Main horizontal plate of an underwater vehicle, in sea water; 120 a year. Positions are x/y from the vehicle's centre, x to port, y aft.
- Side frames at x ±255: 13 M6 each, 79 pitch about y 0, carrying a 2,400 N lift.
- Float on top, y −508 to 497: M8 at ±177/−268 and ±177/295.
- Lifting post: M8 at ±52/13 and ±52/143; 25 mm plug through a 28 mm hole at 0/63, lead bending 44 to starboard.
- Load plate below, on the post's bolts and with the same way for the lead: 8 mm stainless steel, whose arms, 500 wide over y 66 to 178, carry the lift out to the side frames.
- Thruster hangers below: M6 at ±150/±170, y −107/−165, heads under the float. Water for 144 mm propellers passes ±160/−15.
- Camera swing: 146 wide, back to y −205.
- Lamp arches: 96 wide at x ±165, back to −435; M6 at ±147/±183, y −396; leads at −345.
- Tilt bracket: M6 at 93/−396 and 93/−364.
- Below: strut feet, M5 at ±152, y −274/−238/301/337; ballast, M6 at ±35, y 414/447/480; clips, M5 at ±98/±70/−42, y −110, and in the swing's starboard wall at −314.

The plate joins everything, so it should add no weight in water and be quick to cut. HDPE sheet floats slightly, does not corrode and is routed in one outline with its openings.

Thickness is 20 mm because the side screws enter the edge. A steel M6 insert has a 10 mm outer thread, which leaves 5 mm above and below. Screws straight into HDPE would strip after a few services, so every thread is a tapped hole for an insert. Those in the faces run right through the plate. Those in the edges are blind, with 2.5 mm of thread beyond the insert.

The two water wells are 150 mm, a little over the propellers. They leave 20 mm of plate to the edge, which is why the edge inserts are short.

Hanger screws come from above into recesses 13 mm wide and 8 mm deep. Washer and head need 7.6 mm, so the float lies flat. The M8 bolts of post and float pass through 9 mm holes and clamp the plate, with no thread in it.

The part in CadQuery (millimetres):

```python
"""Deck."""

import math
import cadquery as cq

PITCH = {8: 1.25, 10: 1.5}
CLEARANCE = {6: 6.6, 8: 9}
PLATE_INSERT = {5: (8, 10), 6: (10, 12)}  # the steel insert that takes a screw in the plastic plates: its outer thread, its length
INSERT_RUN_OUT = 2.5  # thread beyond an insert in a plate's edge
CLIP_REACH = 14
LENGTH, WIDTH, SIDE_T = 1000, 550, 20
INNER = WIDTH / 2 - SIDE_T
BASE_Z, BASE_T, DECK_T = 10, 20, 20
BASE_TOP = BASE_Z + BASE_T
ROW_COUNT = 13
DECK_PITCH = 79
CLIP_Y, CLIP_LANES, TETHER_LANE, CAMERA_CLIP_Y = -110, (-56, 56, -84, 84), -28, -300  # where the long leads and the camera's are clipped to the deck
BOW = -508
STERN = 497
FLOAT_CORNER = 15
SLOT_W = 146
RELIEF_END = -205
WELL_X = 160
WELL_Y = -15
DECK_WELL_D = 150
LAMP_X = 165
ARCH_W = 96
NOTCH_END = -435
LAMP_DROP = -345
FLOAT_BOLTS = [(s * 177, y) for y in (-268, 295) for s in (-1, 1)]
EYE_Y = 78
POST_BOLTS = [(x, y) for x in (-52, 52) for y in (-65, 65)]
POST_LEAD_Y, PLUG_HOLE, LEAD_SLOT = -15, 28, 44  # the mains lead's plug passes this hole, and the lead bends to starboard in a slot so long
THRUST_Z = 116
DISC_T = 8
THRUSTER_SADDLE = dict(axis=THRUST_Z - BASE_TOP - DISC_T)
HANGER_SCREWS, HANGER_RECESS = [(x, y) for y in (14, 72) for x in (-10, 10)], (13, 8)  # from above, sunk into the deck
STRUT_TOP_X = 152
STRUT_Y = (-256, 319)
FOOT_SCREW = 18
TILT_Y = -380
TILT_X = 63
BEZEL_LIP = 4
TILT_SCREWS = ((-16, 30), (16, 30))
LAMP_FACE = -530
LAMP_L = 98
LAMP_GLASS = (47, 8)
LAMP_SCREWS = ((-18, 24), (18, 24))
WEIGHT_PITCH = 70
STERN_TRIM = (414, 447, 480)


def row(pitch):
    return [pitch * (k - ROW_COUNT // 2) for k in range(ROW_COUNT)]


CLIPS = [(x + math.copysign(CLIP_REACH, x), CLIP_Y) for x in (*CLIP_LANES, TETHER_LANE)]
LAMP_BACK = LAMP_FACE + LAMP_L + LAMP_GLASS[1] + BEZEL_LIP
HIGH_FEET = [(s * STRUT_TOP_X, y + t * FOOT_SCREW) for y in STRUT_Y for s in (-1, 1) for t in (-1, 1)]
WEIGHT_HOLES = [(s * WEIGHT_PITCH / 2, y) for y in STERN_TRIM for s in (-1, 1)]
HANGER_FIXING = [(s * WELL_X + x, WELL_Y - THRUSTER_SADDLE["axis"] - y) for s in (-1, 1) for x, y in HANGER_SCREWS]
LAMP_FIXING = [(s * LAMP_X + x, LAMP_BACK + y) for s in (-1, 1) for x, y in LAMP_SCREWS]
TILT_FIXING = [(TILT_X + y, TILT_Y - x) for x, y in TILT_SCREWS]
DECK_INSERTS = {5: HIGH_FEET + CLIPS, 6: LAMP_FIXING + TILT_FIXING + WEIGHT_HOLES}


def with_edge_inserts(plate, screw, x, side, ys):
    """A plate tapped for inserts in a wall at this x that faces to this side."""
    outer, length = PLATE_INSERT[screw]
    depth = length + INSERT_RUN_OUT
    core = round(outer - PITCH[outer], 1)
    # a blind thread, with its core hole two pitches deeper
    for d, deep in ((outer, depth), (core, depth + 2 * PITCH[outer])):
        holes = (
            cq.Workplane("YZ", origin=(x, 0, DECK_T / 2))
            .pushPoints([(y, 0) for y in ys])
            .circle(d / 2)
            .extrude(-side * deep)
        )
        plate = plate.cut(holes)
    return plate


# the outline that float and deck share, with the camera slot
camera_slot = (
    cq.Workplane("XY")
    .center(0, RELIEF_END - LENGTH / 2)
    .slot2D(LENGTH, SLOT_W, 90)
    .extrude(DECK_T)
)
deck = (
    cq.Workplane("XY")
    .center(0, (STERN + BOW) / 2)
    .rect(2 * INNER, STERN - BOW)
    .extrude(DECK_T)
    .cut(camera_slot)
    .edges("|Z")
    .edges("<Y or >Y")
    .fillet(FLOAT_CORNER)
)

notches = (
    cq.Workplane("XY")
    .pushPoints([(s * LAMP_X, NOTCH_END - 50) for s in (-1, 1)])
    .rect(ARCH_W, 100)
    .extrude(DECK_T)
    .edges("|Z")
    .fillet(12)
)
deck = deck.cut(notches)

deck = (
    deck.faces(">Z")
    .workplane(origin=(0, 0, 0))
    .pushPoints([(s * WELL_X, WELL_Y) for s in (-1, 1)])
    .circle(DECK_WELL_D / 2)
    .cutBlind(-DECK_T)
    .pushPoints([(s * LAMP_X, LAMP_DROP) for s in (-1, 1)])
    .slot2D(70, 20, 90)  # lamp leads
    .cutBlind(-DECK_T)
    .pushPoints([(-LEAD_SLOT / 2, EYE_Y + POST_LEAD_Y)])
    .slot2D(LEAD_SLOT + PLUG_HOLE, PLUG_HOLE)  # the mains lead's way through
    .cutBlind(-DECK_T)
    .pushPoints(FLOAT_BOLTS + [(x, EYE_Y + y) for x, y in POST_BOLTS])
    .hole(CLEARANCE[8])
    .pushPoints(HANGER_FIXING)
    .cboreHole(CLEARANCE[6], *HANGER_RECESS)
    .pushPoints(DECK_INSERTS[5])
    .hole(PLATE_INSERT[5][0])
    .pushPoints(DECK_INSERTS[6])
    .hole(PLATE_INSERT[6][0])
)

deck = with_edge_inserts(deck, 5, -SLOT_W / 2, 1, [CAMERA_CLIP_Y - CLIP_REACH])
for s in (-1, 1):
    deck = with_edge_inserts(deck, 6, s * INNER, s, row(DECK_PITCH))

result = deck
```
